A robot dressed as an officer wears this peaked cap, which is also the lid over the wiring in its head and must come off with one tool. On the head's flat top, about 160 mm wide, a bar 16 mm wide and 24.5 mm high runs across, with an M6 thread in each end, 65 mm from the centreline and 16.5 mm above the top; 76 mm behind that screw line a USB hub 84 mm wide stands with its leads, 43 mm high in all. From 90 mm behind the screw line the head slopes down, and 131 mm behind it lies about 27 mm lower than the flat top. It carries only its own weight and occasional knocks, under a roof at up to 45 °C, and 12 are made a year.

The two side screws look like the buttons of a cap strap, so no fastener needs hiding. Each passes a boss 12 mm in diameter and 13.7 mm long, which reaches from just off the bar to just outside the band. The screw therefore clamps solid material against the bar and does not pull the thin wall inwards. Inner faces 130 mm apart, exactly the bar's length, would let the painted cap jam on its way down, so each boss starts 65.3 mm from the centreline, which gives 0.3 mm of play a side. The screws then draw the band in by that play, 0.6 mm in all, before the bosses bear on the bar; the wall bends that little without harm.

The band is an oval 162 mm wide and 191 mm long. The crown flares above it and rises towards the front, and its hollow clears the hub's leads. Behind the flat top the band's foot hangs up to 27 mm above the head, and through an open foot fingers could reach the hub and its leads. A floor 3 mm thick therefore closes the band's foot from 90 mm behind the screw line to the band's back.

Walls are about 3 mm or more. The peak is 9 mm thick, since it is what people will knock, and reaches 48 mm beyond the band. The cap is printed upright in PETG, with support under crown, peak, band and floor, since the peak's tip hangs 5 mm below the band's foot, then painted.

CAD program (build123d, mm):

```python
"""Cap. z = 0 is the head's flat top and x = 0 the centreline; -y is the front, and the screw line lies at y = -38."""

import math
from build123d import *

X, Y, Z = Vector(1, 0, 0), Vector(0, 1, 0), Vector(0, 0, 1)
SIDES = (1, -1)  # left, right
CUT = Mode.SUBTRACT
FAR = 900  # beyond any shell
WALL = 3
GAP = 0.3  # play of printed pieces
CLEAR = {3: 3.4, 4: 4.5, 5: 5.5, 6: 6.6, 8: 9}
CAP_ROWS = [(0, 81, -98, 93, 0), (22, 81, -98, 93, 0), (30, 85, -105, 96, 3), (38, 93, -114, 101, 7), (46, 96, -118, 103, 9),
            (54, 93, -115, 100, 10), (60, 76, -96, 84, 10)]  # height, half width, front, back, rake
PEAK_REACH = 146
PEAK_DROOP = 3
PEAK_T = 9
STRAP_Z = 16.5
BUTTON_Y = -38
FLOOR_Y = 52  # the head slopes down behind it


def frame(point, way=Z, across=None):
    """A plane at a point, square to a direction."""
    way = Vector(way)
    return Plane(Vector(point), across or (X if abs(way.normalized().X) < 0.9 else Y), way)


def prism(plane, face, start, end):
    return Solid.extrude(plane.offset(start) * face, plane.z_dir * (end - start))


def rod(plane, d, start, end, spot=(0, 0)):
    return Solid.make_cylinder(d / 2, abs(end - start), Plane(plane.from_local_coords((*spot, min(start, end))), plane.x_dir, plane.z_dir))


def holes(plane, spots, d, depth, sunk=0):
    """Drills the part in hand from a plane; sunk is the diameter of a 90 degree countersink."""
    tools = [rod(plane, d, -depth, 0, spot) for spot in spots]
    add(tools, mode=CUT)
    if sunk:
        add([Solid.make_cone(sunk / 2, 0, sunk / 2, Plane(plane.from_local_coords(spot), plane.x_dir, -plane.z_dir)) for spot in spots], mode=CUT)


def oval(half, front, back, n_front=2.0, n_back=2.0, mid=0, count=8):
    """Points round a section, from the middle of its back. n: 2 is an ellipse, 4 nearly square."""
    points = []
    for k in range(4 * count):
        c, s = math.cos(a := math.pi / 2 * (1 + k / count)), math.sin(a)
        n, reach = (n_back, back - mid) if s > 0 else (n_front, mid - front)
        r = (abs(c) ** n + abs(s) ** n) ** (-1 / n)
        points.append(Vector(half * r * c, mid + reach * r * s))
    return points


def loop(points, plane):
    return Wire([Edge.make_spline([plane.from_local_coords(p) for p in points], periodic=True, parameters=list(range(len(points) + 1)))])


def cap_inside():
    """Half the length of the bar inside the cap."""
    return CAP_ROWS[0][1] - 16


def cap_ring(row, grow=0):
    z, half, front, back, rake = row
    return loop(oval(half + grow, front - grow, back + grow), frame((0, 0, z), Z.rotate(Axis.X, -rake)))


half, front = CAP_ROWS[0][1:3]
with BuildPart() as cap:
    add(Solid.extrude(Face(cap_ring(CAP_ROWS[0])), Z * CAP_ROWS[1][0]))
    add(Solid.make_loft([cap_ring(row) for row in CAP_ROWS[1:]]))
    with BuildPart(mode=Mode.PRIVATE) as peak:
        with BuildSketch(frame((0, front / 2, 0), Z.rotate(Axis.X, PEAK_DROOP))):
            Ellipse(half + 3, PEAK_REACH + front / 2)
            Rectangle(FAR, FAR, align=(Align.CENTER, Align.MIN), mode=CUT)
        extrude(amount=PEAK_T)
        fillet(peak.edges().filter_by(GeomType.ELLIPSE), 3)
    add(peak.part)
    add(prism(Plane.XY, Face(cap_ring(CAP_ROWS[0], 1)), -20, 0), mode=CUT)
    add(Solid.make_loft([cap_ring((-1, *CAP_ROWS[0][1:]), -WALL), cap_ring(CAP_ROWS[1], -WALL), cap_ring(CAP_ROWS[4], -8), cap_ring((CAP_ROWS[-1][0] - WALL, *CAP_ROWS[-1][1:]), -WALL)], ruled=True), mode=CUT)
    add(Solid.extrude(Face(cap_ring(CAP_ROWS[0], -1)), Z * WALL) & Solid.make_box(FAR, FAR, FAR, Plane((-FAR / 2, FLOOR_Y, -FAR / 2))))  # floor that keeps fingers from the hub
    for side in SIDES:  # bosses under the strap's buttons
        seat = frame((side * cap_inside(), BUTTON_Y, STRAP_Z), X * side)
        add(rod(seat, 12, GAP, 14))  # clears the bar's end as the cap is lowered
        holes(seat.offset(20), [(0, 0)], CLEAR[6], 20)

result = cap.part
```
